Where a rubber-sheathed cable enters a hand-held power connector, something must grip the sheath and press a rubber sleeve onto it. Design that gripping part. Heights are from the shoulder of the connector's threaded neck.

- Cable: 17.5 to 22.2 mm across, pulled outward with 100 N. It must not twist either.
- Neck: 14 mm high, bore 31.4 mm or more above a ledge at 1.6 mm. Four evenly spaced keys, 3 mm wide, stand in the bore from 1.6 to 6.6 mm and leave 29.4 mm between them.
- Sleeve: 1.3 mm wall, 24 mm high. Its flange, 29 mm across and 2 mm thick, lies in the recess below the ledge and must be pressed flush with it. Just above the flange it is 25.1 mm outside.
- Nut: a 45° cone, 35 mm wide at 24.5 mm and 23 mm at 30.5 mm. From there it can advance another 1.5 mm.
- Outdoors, -20 to +40 °C.
- Quantity: 20,000 a year.

The cable varies by 4.7 mm, so the grip has to spring both ways. I choose a ring with eight fingers, injection moulded in unfilled PA6, which is tough enough to bend.

The fingers are 24 mm long. They are 1.6 mm thick at the root and about 3 mm below the claws, so they bend near the foot. The claws are moulded to an 18 mm bore. A 22.2 mm cable spreads them 2.1 mm a side; the nut's last 1.5 mm of travel on a 45° cone can close them to 15 mm, which bites on a 17.5 mm sheath. That closing takes π x 3 / 8 = 1.2 mm from each slot, so the slots are 2 mm wide at the tips.

A pull on the cable draws the claws further into the nut's cone and tightens them.

The closed foot, 31 mm across, is pushed down by the same cone and squeezes the sleeve's flange by 0.4 mm. Its 25.6 mm bore clears the sleeve on the thickest cable, 22.2 + 2.6 = 24.8 mm. Four notches fit over the neck's keys and stop it twisting.

The model, in FreeCAD:

```python
"""Collet."""

from math import radians, tan

import FreeCAD as App
import Part
from FreeCAD import Vector

DRAFT = 0.5
PLAY = 0.2  # a side, between moulded pieces
CABLE_D = 18  # H07RN-F 5G6; the connectors' entries take that cable's whole range, 17.5 to 22.2
COLLET_D = 29
COLLET_L = 30.5
COLLET_CONE = 3
FINGERS = 8
FINGER_T = 1.7
ENTRY_D = 23
SEAL_T = 1.3
SEAL_L = 24
LEDGE = 1.6
FOOT_D = 31
FOOT_T = 4
FOOT_KEYS, FOOT_KEY_W = 4, 3  # keep collet and cable from turning


def lean(height, draft=DRAFT):
    """What a drafted feature loses across, over its height."""
    return 2 * abs(height) * tan(radians(draft))


def block(width, length, wide_z, narrow_z, draft=DRAFT):
    """A drafted block, sized at its wide end, the top."""
    x, y = width / 2, length / 2
    inset = lean(wide_z - narrow_z, draft) / 2
    # A wedge tapers along its y, which is then turned up to z
    wedge = Part.makeWedge(
        inset - x, narrow_z, inset - y, -y, -x,
        x - inset, wide_z, y - inset, y, x,
    )
    return wedge.rotated(Vector(0, 0, 0), Vector(1, 0, 0), 90)


def polar(shape, radius, count, start_angle):
    """Copies of a shape, evenly spaced on a circle about z."""
    shape = shape.translated(Vector(radius, 0, 0))
    return [
        shape.rotated(Vector(0, 0, 0), Vector(0, 0, 1), start_angle + i * 360 / count)
        for i in range(count)
    ]


def peg(d, from_z, to_z, draft=DRAFT):
    """A round boss or core pin of diameter d at from_z; it narrows toward to_z, or widens with a negative draft."""
    height = to_z - from_z
    end_d = d - lean(height, draft)
    return Part.makeCone(d / 2, end_d / 2, abs(height), Vector(0, 0, from_z), Vector(0, 0, height))


def turned(*outline):
    """An outline of (diameter, z) revolved about z."""
    points = [Vector(d / 2, 0, z) for d, z in outline]
    profile = Part.Face(Part.makePolygon(points + points[:1]))
    return profile.revolve(Vector(0, 0, 0), Vector(0, 0, 1), 360)


def collet_bore():
    """Its closed foot takes the seal on the thickest cable; the fingers narrow on the seal, and end in claws that grip the sheath."""
    foot, waist = COLLET_D - 2 * FINGER_T, CABLE_D + 2 * SEAL_T
    return turned((0, 0), (foot, 0), (foot - PLAY, COLLET_L - SEAL_L), (waist + 0.5, SEAL_L + 1), (CABLE_D, COLLET_L - 1.5), (CABLE_D, COLLET_L), (0, COLLET_L))


# As moulded; the fingers spring 2 outward over the thickest cable, and the nut closes the claws to 15
collet = peg(FOOT_D, LEDGE, LEDGE + FOOT_T)
key = block(4, FOOT_KEY_W + 2 * PLAY, LEDGE + FOOT_T, LEDGE)
collet = collet.cut(polar(key, FOOT_D / 2, FOOT_KEYS, 180 / FOOT_KEYS))
collet = collet.fuse(peg(COLLET_D, LEDGE, COLLET_L, 2)).removeSplitter()
collet = collet.common(peg(COLLET_D - 2 * COLLET_CONE, COLLET_L, 0, -45))
collet = collet.cut(collet_bore())
slot = block(10, 2, COLLET_L, COLLET_L - SEAL_L)
collet = collet.cut(polar(slot, ENTRY_D / 2, FINGERS, 180 / FINGERS))

result = collet.removeSplitter()
Part.show(result)
```
